We need 400 forearms a year for a palletizing robot. Each joins elbow to wrist and hides the wrist's cables. A kilogram here costs the shoulder about 8 Nm, and it has little to spare.

Take the elbow axis as origin, x to the wrist, y up, z = 0 on the elbow reducer's flange, positive toward the upper arm.

- Reducer: Ø120 spigot, 20 long; Ø145 flange; sixteen M6 on Ø134.
- Motor adapter at z −72: Ø76 spigot, M5 at radius 48.5, ±18° and opposite.
- Wrist pivot at x 585: two 32006 taper bearings 19.5 apart, the first starting at z −62; seals 36 × 56 × 8. The wrist's faces are at z −73.5 and 11.
- Buffers Ø30 × 40, M8 studs, 23 J each: feet at (180, 21, 80), (167, −2, 64), (473, 16, 20), facing 112°, 230°, 44°.
- Cables enter at (100, −7) and leave at (527, 10), motor side.
- Elbow motor's leads: bush in a Ø16 hole at (62, 30), motor side.
- Air union M12 × 1 at (405, 18), upper-arm side.
- Zeroing gauge: Ø8 pin at (0, −86) with an M5 16 to either side in x, upper-arm side.
- Elbow's grease drain: M10 × 1 plug at y 0, z −38, facing away from the wrist.

Elbow peak torque: 412 Nm.

Low weight and a covered cable run point to a hollow aluminium casting. I use sand-cast A356-T6, since 400 a year doesn't pay for a die.

The arm tapers from 150 mm deep at the elbow to 68 at the wrist, as the bending moment does. At x 200 it is 104 deep. About 271 Nm on some 64 cm³ gives 4 MPa there, so the 7 mm side walls suit casting and stiffness rather than strength.

A ring of metal separates the reducer's grease chamber from the cable hollow. At the tip, a shoulder 19.5 mm wide stands between the two bearing cups, each pressed in from its own side. The elbow seat and the far cup seat are cut from one side, the near cup seat from the other. The wrist pivot runs through both cups, so all three seats are cut in one clamping, with the machine's table turned by 180° between them; that keeps the pivot parallel to the elbow.

The first two buffers share one ribbed block on the upper-arm side; the third has its own near the wrist. Under the cable plates, pads 12 mm thick take the screws round both openings.

The model, in CadQuery:

```python
"""Forearm. Here z = 0 lies 26 to the motor side of the elbow reducer's flange: take 26 off a z in this program to get the brief's."""

import math
import cadquery as cq

LINK = 585  # upper arm, forearm and both rods, pivot to pivot
STOCK, DRAFT = 3, 1.5  # on machined faces of castings; degrees
COARSE = {3: 0.5, 4: 0.7, 5: 0.8, 6: 1, 8: 1.25, 10: 1.5, 12: 1.75, 16: 2}
POINT = math.tan(math.radians(20))  # of a 140 degree drill, times its radius


def polar(r, angle, about=(0, 0)):
    return about[0] + r * math.cos(math.radians(angle)), about[1] + r * math.sin(math.radians(angle))


def circle_of(d, count, start=0, about=(0, 0)):
    return [polar(d / 2, start + 360 * k / count, about) for k in range(count)]


def grid_of(w, h, about=(0, 0), turn=0):
    return [polar(b * h / 2, turn + 90, polar(a * w / 2, turn, about)) for a, b in ((1, 1), (-1, 1), (-1, -1), (1, -1))]


def crossing(p, a, q, b):
    """Where the line through p at angle a meets the line through q at angle b."""
    dx, dy = q[0] - p[0], q[1] - p[1]
    along = dx * math.sin(math.radians(b)) - dy * math.cos(math.radians(b))
    return polar(along / math.sin(math.radians(b - a)), a, p)


def belt(wheels, less=0):
    """The outline of a belt laid anticlockwise round wheels (x, y, r); a negative r presses it in. less: so much smaller all round."""
    wheels = [(cq.Vector(x, y), r - less) for x, y, r in wheels]
    runs = []
    for (a, ra), (b, rb) in zip(wheels, wheels[1:] + wheels[:1]):
        span = b - a
        heading = math.degrees(math.atan2(span.y, span.x) + math.asin((ra - rb) / span.Length))
        way, out = cq.Vector(*polar(1, heading)), cq.Vector(*polar(1, heading - 90))
        runs.append((a + out * ra, b + out * rb, way))
    edges = []
    for (_, end, way), (start, far, _) in zip(runs[-1:] + runs[:-1], runs):
        if (end - start).Length > 1e-6:
            edges.append(cq.Edge.makeTangentArc(end, way, start))
        edges.append(cq.Edge.makeLine(start, far))
    return cq.Wire.assembleEdges(edges)


def outline(*corners):
    """A polygon of corners (x, y) or (x, y, radius)."""
    points = [cq.Vector(*c[:2]) for c in corners]
    if sum(a.cross(b).z for a, b in zip(points, points[1:] + points[:1])) < 0:
        points, corners = points[::-1], corners[::-1]
    wheels = []
    for before, p, after, c in zip(points[-1:] + points[:-1], points, points[1:] + points[:1], corners):
        a, b, r = (before - p).normalized(), (after - p).normalized(), c[2] if len(c) > 2 else 0
        centre = p + (a + b).normalized() * (r / math.sin(a.getAngle(b) / 2)) if r else p
        wheels.append((centre.x, centre.y, math.copysign(r, b.cross(a).z)))
    return belt(wheels)


def disc(d, at=(0, 0)):
    return cq.Wire.makeCircle(d / 2, cq.Vector(*at), cq.Vector(0, 0, 1))


def panel(w, h, r, at=(0, 0), turn=0):
    return outline(*[(*p, r) for p in grid_of(w, h, at, turn)])


def turned(*corners):
    """Revolves corners (radius, z) about Z."""
    profile = outline(*corners).rotate(cq.Vector(0, 0, 0), cq.Vector(1, 0, 0), 90)
    return cq.Workplane("XZ").add(profile).toPending().revolve(360, (0, 0, 0), (0, 1, 0))


def straight(wire, start, height):
    return cq.Workplane("XY").add(wire).toPending().extrude(height).translate((0, 0, start))


def drafted(wire, start, end):
    """Draws an outline from z = start to z = end, narrowing by the draft."""
    body = cq.Workplane("XY").add(wire).toPending().extrude(abs(end - start), taper=DRAFT)
    if end < start:
        body = body.mirror("XY")
    return body.translate((0, 0, start))


# Cutters stand on z = 0, the machined face, and cut downward; above: metal over the face that the tool clears


def spun(*points):
    return cq.Workplane("XZ").polyline(points).close().revolve(360, (0, 0, 0), (0, 1, 0))


def seat(d, depth, lead=0, above=STOCK + 1):
    """A flat-bottomed bore; lead: lead-in chamfer."""
    r = d / 2
    chamfer = [(r + lead, 0), (r, -lead)] if lead else []
    return spun((0, above), (r + lead, above), *chamfer, (r, -depth), (0, -depth))


def ring(d, inner):
    """A round face, left standing inside the inner diameter."""
    return cq.Workplane("XY").circle(d / 2).circle(inner / 2).extrude(STOCK + 1)


def drill(d, depth, above=STOCK + 1):
    r = d / 2
    return spun((0, above), (r, above), (r, -depth), (0, -depth - r * POINT))


def piloted(d, depth, pilot, deep, above):
    """A tapped or reamed hole with the drill that goes before it."""
    r, core = d / 2, pilot / 2
    return spun((0, above), (r, above), (r, -depth), (core, -depth), (core, -deep), (0, -deep - core * POINT))


def tap(d, depth, pitch=0, through=0, above=STOCK + 1):
    """pitch: of a fine thread; through: depth of the drill, where the hole runs on."""
    step = pitch or COARSE[d]
    return piloted(d, depth, round(d - step + 0.01, 1), through or depth + 3 * step, above)


def ream(d, depth, above=STOCK + 1):
    return piloted(d, depth, d - 0.2, depth + 1, above)


def placed(tool, seats):
    return tool.newObject([tool.val().moved(s) for s in seats])


def from_far(tool, level, spots):
    """Machined from +Z."""
    return placed(tool, [cq.Location((x, y, level)) for x, y in spots])


def from_near(tool, level, spots):
    """Machined from -Z."""
    return placed(tool, [cq.Location((x, y, level), (180, 0, 0)) for x, y in spots])


CENTRE = [(0, 0)]
WRIST = [(LINK, 0)]
REDUCER_FLANGE_D, REDUCER_PCD, REDUCER_OUT_L = 145, 134, 47
REDUCER_SPIGOT, REDUCER_SPIGOT_L = 120, 20
REGISTER = 3  # depth of the seat that centres each output
PLUG_D, PLUG_PITCH, PLUG_L = 10, 1, 8  # grease plugs
BUFFER_D, BUFFER_STUD, BUFFER_STUD_L = 30, 8, 10  # polyurethane, 90 Shore A
PILOT_STEP = (2, 1.15)
PLATE_SINK = 2
PLATE_SCREW = 4
GLAND_PLATE, GLAND_SCREWS, GLAND_WINDOW = (62, 56, 5), (50, 44), 34
TIP_PLATE, TIP_SCREWS, TIP_GLAND, TIP_SHIFT = (98, 54, 5), (58, 42), 32, -9  # gland and screws from the plate's middle
ZERO_PIN, ZERO_SCREW, ZERO_SPAN = 8, 5, 32  # holes for the zeroing gauge
TAPER = (30, 55, 17)  # 32006
BEARING_SPACER, PIVOT_SEAL = (30.05, 36, 19), (36, 56, 8)
SHIM = (TAPER[0], BEARING_SPACER[1], 0.5)  # picked at assembly, it sets the preload of a pair of taper bearings; it is no wider than the spacer, and so clears their cages
TAPER_GAP = BEARING_SPACER[2] + SHIM[2]  # each pair stands back to back on a shoulder of this width, with its load centres 46 apart
TAPER_SHOULDER, TIGHT = 48, 0.04  # TIGHT: off the bore that takes a pressed outer ring, P7


def buffer_seat(foot, turn, start, z):
    """At z on a cast face that is drawn up from start, where it passes through foot and looks toward turn."""
    return (
        cq.Location((*foot, start), (0, 0, turn))
        * cq.Location((0, 0, 0), (0, 90 - DRAFT, 0))
        * cq.Location(((start - z) / math.cos(math.radians(DRAFT)), 0, 0))
    )


def plate_pocket(face, at, size, turn):
    return straight(panel(size[0] + 1, size[1] + 1, size[2] + 0.5, at, turn), face - 1, PLATE_SINK + 1)


UPPER_FACE = 70
FORE_NEAR, FORE_FAR, FORE_PARTING, FORE_WALL = -45, 24, 12, 7
ELBOW_SEAT = UPPER_FACE + REGISTER - REDUCER_OUT_L
ADAPTER_SEAT = -46
ADAPTER_D = 110
ADAPTER_SPIGOT = 76
ADAPTER_SCREWS = [polar(48.5, a) for a in (18, 162, 198, 342)]
FORE_ROOT_R, FORE_TIP_R, TIP_FAR = 75, 34, 30
FORE_OUTLINE = [(0, 0, FORE_ROOT_R), (388, -1320, -1300), (LINK, 0, FORE_TIP_R), (560, 45.5, -10), (541, 41, 8), (496, 43, 8), (478, 68, -20), (30, -3525.5, 3600)]
FORE_INSIDE = [(0, 0, FORE_ROOT_R), (388, -1320, -1300), (LINK, 0, FORE_TIP_R), (530, 12, 35), (30, -3525.5, 3600)]
FORE_GLAND, FORE_GLAND_TURN = (100, -7), 14
TIP_PLATE_AT, TIP_PLATE_TURN = (495, 13), -5
TIP_GLAND_AT, TIP_SCREWS_AT = (polar(u, TIP_PLATE_TURN, TIP_PLATE_AT) for u in (TIP_GLAND, TIP_SHIFT))
TIP_WINDOW = panel(76, 28, 13.5, polar(-23, TIP_PLATE_TURN, TIP_GLAND_AT), TIP_PLATE_TURN)
LEAD_GROMMET, AIR_PORT, AIR_THREAD = (62, 30), (405, 18), 12
ELBOW_DRAIN_Z = -12
RISE_STOP, FOLD_STOP, DROP_STOP = FORE_BUFFERS = ((180, 21), 112, 106), ((167, -2), 230, 90), ((473, 16), 44, 46)
FORE_STOPS = [buffer_seat(foot, turn, FORE_FAR - 2, z) for foot, turn, z in FORE_BUFFERS]
ZERO_LUG = -86
WRIST_BEARING_Z = -36  # the back of the near cone
WRIST_SHOULDER = WRIST_BEARING_Z + TAPER[2] + TAPER_GAP  # its far side
FAR_CUP = TIP_FAR - PIVOT_SEAL[2] - 1
FORE_CUTS = {
    "elbow flange face": from_far(ring(REDUCER_FLANGE_D + 9, REDUCER_SPIGOT - 20), ELBOW_SEAT, CENTRE),
    "elbow spigot": from_far(seat(REDUCER_SPIGOT, REDUCER_SPIGOT_L + 1, lead=1), ELBOW_SEAT, CENTRE),
    "adapter bore": from_far(seat(ADAPTER_SPIGOT, 21), -26, CENTRE),
    "elbow case screws": from_far(tap(6, 12), ELBOW_SEAT, circle_of(REDUCER_PCD, 16, 11.25)),
    "tip face": from_far(seat(2 * FORE_TIP_R + 4, 0), TIP_FAR, WRIST),
    "far seal seat": from_far(seat(PIVOT_SEAL[1], PIVOT_SEAL[2] + 1, lead=1), TIP_FAR, WRIST),
    "far cup seat": from_far(seat(TAPER[1] - TIGHT, FAR_CUP - WRIST_SHOULDER, above=1), FAR_CUP, WRIST),
    "wrist shoulder": from_far(seat(TAPER_SHOULDER, TAPER_GAP + 1, above=1), WRIST_SHOULDER, WRIST),
    "air seat": from_far(seat(22, 0, above=3), FORE_FAR - 1, [AIR_PORT]),
    "air port": from_far(tap(AIR_THREAD, 9, 1, 12), FORE_FAR - 1, [AIR_PORT]),
    "zero pin": from_far(ream(ZERO_PIN, 13, above=1), FORE_FAR, [(0, ZERO_LUG)]),
    "zero screws": from_far(tap(ZERO_SCREW, 14, above=1), FORE_FAR, circle_of(ZERO_SPAN, 2, 0, (0, ZERO_LUG))),
    "adapter face": from_near(ring(ADAPTER_D + 6, ADAPTER_SPIGOT - 16), ADAPTER_SEAT, CENTRE),
    "O-ring step": from_near(seat(ADAPTER_SPIGOT + 2 * PILOT_STEP[0], PILOT_STEP[1], above=1), ADAPTER_SEAT, CENTRE),
    "adapter screws": from_near(tap(5, 11), ADAPTER_SEAT, ADAPTER_SCREWS),
    "gland pocket": plate_pocket(FORE_NEAR, FORE_GLAND, GLAND_PLATE, FORE_GLAND_TURN),
    "gland screws": from_near(tap(PLATE_SCREW, 7.5, above=1), FORE_NEAR + PLATE_SINK, grid_of(*GLAND_SCREWS, FORE_GLAND, FORE_GLAND_TURN)),
    "tip pocket": plate_pocket(FORE_NEAR, TIP_PLATE_AT, TIP_PLATE, TIP_PLATE_TURN),
    "tip screws": from_near(tap(PLATE_SCREW, 7.5, above=1), FORE_NEAR + PLATE_SINK, grid_of(*TIP_SCREWS, TIP_SCREWS_AT, TIP_PLATE_TURN)),
    "lead hole": from_near(drill(16, 15, above=1), FORE_NEAR, [LEAD_GROMMET]),
    "near seal seat": from_near(seat(PIVOT_SEAL[1], WRIST_BEARING_Z - 0.5 - FORE_NEAR, lead=0.5, above=1), FORE_NEAR, WRIST),
    "near cup seat": from_near(seat(TAPER[1] - TIGHT, TAPER[2] + 0.5, above=1), WRIST_BEARING_Z - 0.5, WRIST),
    "buffer studs": placed(tap(BUFFER_STUD, BUFFER_STUD_L + 2.5, above=1), FORE_STOPS),
    "elbow drain": placed(tap(PLUG_D, PLUG_L + 2, PLUG_PITCH, 32, above=1 + STOCK), [cq.Location((1 - FORE_ROOT_R, 0, ELBOW_DRAIN_Z), (0, -90, 0))])
    if False
    else placed(tap(PLUG_D, PLUG_L + 2, PLUG_PITCH, 32, above=1), [cq.Location((1 - FORE_ROOT_R, 0, ELBOW_DRAIN_Z), (0, -90, 0))]),
}


def fore_skin():
    half = BUFFER_D / 2 + 2
    rise, fold, drop = ([polar(way * half, turn + 90, foot) for way in (1, -1)] for foot, turn, _ in FORE_BUFFERS)
    rise_turn, fold_turn, drop_turn = RISE_STOP[1] + 90, FOLD_STOP[1] + 90, DROP_STOP[1]
    apex = crossing(rise[0], rise_turn, fold[0], fold_turn)
    rise_block = outline((*apex, 2), (*polar(3, fold_turn, fold[0]), 4), (206, -12, 8), (208, 22, 8), (*polar(-3, rise_turn, rise[1]), 4))
    drop_block = outline((*drop[0], 3), (*polar(-24, drop_turn, drop[0]), 6), (*polar(-24, drop_turn, drop[1]), 6), (*drop[1], 3))
    return (
        drafted(belt(FORE_OUTLINE), FORE_PARTING, FORE_NEAR)
        .union(drafted(belt(FORE_OUTLINE), FORE_PARTING, FORE_FAR))
        .faces("<Z").edges().fillet(3.5)
        .faces(">Z").edges().fillet(5)
        .union(drafted(disc(148), FORE_PARTING + 2, ELBOW_SEAT + STOCK))
        .union(drafted(disc(2 * FORE_TIP_R - 1, (LINK, 0)), FORE_PARTING + 2, TIP_FAR + STOCK))
        .union(drafted(disc(ADAPTER_D + 2), FORE_NEAR + 1, ADAPTER_SEAT - STOCK))
        .union(drafted(rise_block, FORE_FAR - 2, RISE_STOP[2] + half))
        .union(drafted(drop_block, FORE_FAR - 2, DROP_STOP[2] + half))
        .union(drafted(panel(12, 88, 5, (194, 16)), FORE_FAR - 2, FORE_FAR + 26))
        .union(drafted(panel(110, 10, 4, (186, 6)), FORE_FAR - 2, FORE_FAR + 20))
        .union(drafted(disc(19, AIR_PORT), FORE_FAR - 2, FORE_FAR + 1.5))
        .union(drafted(panel(48, 32, 3, (0, ZERO_LUG + 5)), FORE_PARTING, FORE_FAR))
    )


def fore_room():
    """The harness runs through the hollow"""
    near = FORE_NEAR + FORE_WALL
    room = (
        straight(belt(FORE_INSIDE, FORE_WALL + 1), near, FORE_FAR - FORE_NEAR - 2 * FORE_WALL)
        .faces("|Z").edges().fillet(4)
        .cut(turned((0, -50), (54, -50), (54, -28, 4), (74, -2, 6), (74, 30), (0, 30)))
        .cut(cq.Workplane("XY").box(130, 180, 80, centered=False).translate((-90, -90, -50)))
        .cut(straight(panel(2 * FORE_TIP_R + 10, 120, 5, (LINK, 0)), -50, 80))
    )
    for at, size, turn in ((FORE_GLAND, (66, 60, 8), FORE_GLAND_TURN), (TIP_PLATE_AT, (108, 70, 8), TIP_PLATE_TURN)):
        room = room.cut(straight(panel(*size, at, turn), -50, FORE_NEAR + 50 + 14))
    return (
        room
        .union(straight(disc(GLAND_WINDOW, FORE_GLAND), FORE_NEAR - 5, 25))
        .union(straight(TIP_WINDOW, FORE_NEAR - 5, 25))
    )


def fore_bores():
    """The cored grease chamber of the elbow and the wrist pivot's bore"""
    spigot, floor, small = REDUCER_SPIGOT / 2 - STOCK, ELBOW_SEAT - REDUCER_SPIGOT_L - 1 + STOCK, ADAPTER_SPIGOT / 2 - STOCK
    chamber = turned((0, -55), (small, -55), (small, -30), (spigot - 3, floor - 9, 4), (spigot - 3, floor), (spigot, floor), (spigot, 38), (0, 38))
    return chamber.union(straight(disc(TAPER_SHOULDER - 2 * STOCK, (LINK, 0)), -55, 93))


arm = fore_skin().cut(fore_room()).cut(fore_bores())
for cut in FORE_CUTS.values():
    arm = arm.cut(cut)

result = arm
```
